- Pivot for a wheel rocker, which swings a few degrees under load all day.
- Datum: outer face of the outer lug.
- Outer lug: 9.53 mm thick, reamed 20 H7. The pin must not turn or creep in it.
- Inner lug: the same thickness and bore, its far face 68.26 mm from the datum.
- Between them the rocker turns on two dry bushes of 20 mm bore.
- A side plate stands 5.87 mm outside the datum. A screw head on its inner face stands 2.9 mm toward the pin and overlaps the pin's end. The pin goes in from that side before the plate is fitted, and must come out again for service.
- At three of each vehicle's four pivots something stands in line with the pin: at both front ones a steel bridge leg, 99 mm inward of the datum, with a motor behind one of them at 107 mm; at one rear one the edge of a converter, 90 mm inward.
- Load: 3.6 kN across the pin, between lugs whose middles are 58.7 mm apart.
- Dusty, no greasing.
- Quantity: 2,400 a year.

The pin has to grip one lug and run freely in everything else. So it has two diameters: a press seat of 20.035 mm in the outer lug, then a journal of 19.96 mm that slides through the bushes and the inner lug.

A 25 mm head, 2 mm thick, stops it at the outer lug. The screw head on the side plate leaves only 5.87 − 2.9 = 2.97 mm: a 3 mm head would foul it by 0.03 mm, and this one clears it by 0.97 mm. At the far end a groove takes a standard circlip over a 1 mm washer.

For service a puller draws the pin out by an M8 thread in the middle of the head, 16 mm deep. A plain pin would stay in: its seat can hold with some 8 kN, the head lies flat on the lug, and at three of the four pivots only 17 to 26 mm is free behind the far end for a drift. The thread's hole costs the seat about a tenth of that grip, which leaves some 7 kN.

Even with the whole load at mid-span, bending is 3,600 × 58.7 / 4 = 53 N m, or 67 MPa. 42CrMo4 carries that without heat treatment. It is turned from bar in one holding, so head, seat and journal run true, then held by its journal for the thread in the head, ground for the bushes and blackened.

The model, in OpenSCAD:

```openscad
// Arm pin.

$fn = 96;

T_LUG = 9.53;
LEAD_IN = 0.5;
RUNNING = 0.04;
TIGHT = 0.035;  // interference of a ground seat in an H7 bore
HUB_Y = 210;
ARM_HUB_LEN = 46;
PIN_D = 20;
BUSH_FLANGE = 1.5;
FLOAT = 0.1;
CLIP_GROOVE = 19;
CLIP_SLOT = 1.3;
WASHER_T = 1;
SHAFT_END = 2.5;
HEAD_D = 25;
HEAD_T = 2;  // clears the screw head on the side plate
PULLER = [8, 1.25, 16];  // thread in the head: diameter, pitch and depth
LUG_Y = [HUB_Y - BUSH_FLANGE - FLOAT - T_LUG, HUB_Y + ARM_HUB_LEN + BUSH_FLANGE + FLOAT];  // inner faces, as milled
ARM_PIN_LEN = LUG_Y[1] + T_LUG - LUG_Y[0];

// Radius of a press seat.
tight = (PIN_D + TIGHT) / 2;

// Radius of a journal.
running = (PIN_D - RUNNING) / 2;

// Profile of the journal's end from the inner lug's far face at z: room for the washer, circlip groove and chamfered end.
function clipped_end(z) =
    let (
        r = running,
        floor_r = CLIP_GROOVE / 2,
        groove = z + WASHER_T,
        end = groove + CLIP_SLOT + SHAFT_END
    )
    [
        [r, groove],
        [floor_r, groove],
        [floor_r, groove + CLIP_SLOT],
        [r, groove + CLIP_SLOT],
        [r, end - LEAD_IN],
        [r - LEAD_IN, end],
        [0, end]
    ];

// Profile of the tapped hole in the head's face at z, from its drilled tip outward; the core runs on for three pitches.
function puller_thread(z) =
    let (
        d = PULLER[0],
        pitch = PULLER[1],
        depth = PULLER[2],
        r = d / 2,
        core = (d - pitch) / 2,
        foot = z + depth,
        end = foot + 3 * pitch
    )
    [
        [0, end + 0.6 * core],
        [core, end],
        [core, foot],
        [r, foot],
        [r, z]
    ];

ARM_PIN = concat(
    puller_thread(-HEAD_T),
    [
        [HEAD_D / 2, -HEAD_T],
        [HEAD_D / 2, 0],
        [tight, 0],
        [tight, T_LUG - 1],
        [running, T_LUG - 0.5]
    ],
    clipped_end(ARM_PIN_LEN)
);

rotate_extrude()
    polygon(ARM_PIN);
```
